Three such plates stand side by side in each of a load switch's twelve arc chutes, where they must draw the arc off the copper contacts and split it; that makes 72,000 a year. Each slides into two facing grooves, 1.1 mm wide and 30 mm long, whose floors are 48.3 mm apart. Measured from the grooves' closed end and the line midway between them, the ends of two moving copper bars cross the plate's plane from 18 mm onward and as far as 15.5 mm to either side, and must pass with at least 2 mm of air.

The plate has to be magnetic to attract the arc, so it is mild steel, DC01, nickel plated against rust. At 72,000 a year it is blanked from 1 mm strip in one stroke and tumbled. The 1 mm thickness slides freely in the 1.1 mm grooves.

A plain rectangle would block the bars. The plate is therefore a U, 48 mm wide and 30 mm long, with legs 6 mm wide that reach round the bar ends. The legs' inner edges are 18 mm from the middle, 2.5 mm clear of the bars, and steel stands on both sides of the place where the arc is drawn.

Between the legs the edge forms a shallow V, from 15.5 mm at the legs to 8 mm at the middle. It gives the arc a way to run on, away from the copper. The corners are rounded to 1 mm, which suits the die and helps the plate into its grooves.

The model, in OpenSCAD:

```openscad
// Splitter plate.

$fn = 96;

SPLITTER_L = 30;
SPLITTER_W = 48;
SPLITTER_T = 1;
LEG = 6;
VEE = [8, 15.5];

half = [
    [SPLITTER_W / 2, 0],
    [SPLITTER_W / 2, SPLITTER_L],
    [SPLITTER_W / 2 - LEG, SPLITTER_L],
    [SPLITTER_W / 2 - LEG, VEE[1]]
];

module splitter_outline() {
    polygon([
        each half,
        [0, VEE[0]],
        for (i = [len(half) - 1 : -1 : 0]) [-half[i][0], half[i][1]]
    ]);
}

// Rounds every corner, inner and outer
module fillet_corners(r) {
    offset(r = -r) offset(delta = r)
        offset(r = r) offset(delta = -r)
            children();
}

linear_extrude(height = SPLITTER_T)
    fillet_corners(SPLITTER_T)
        splitter_outline();
```
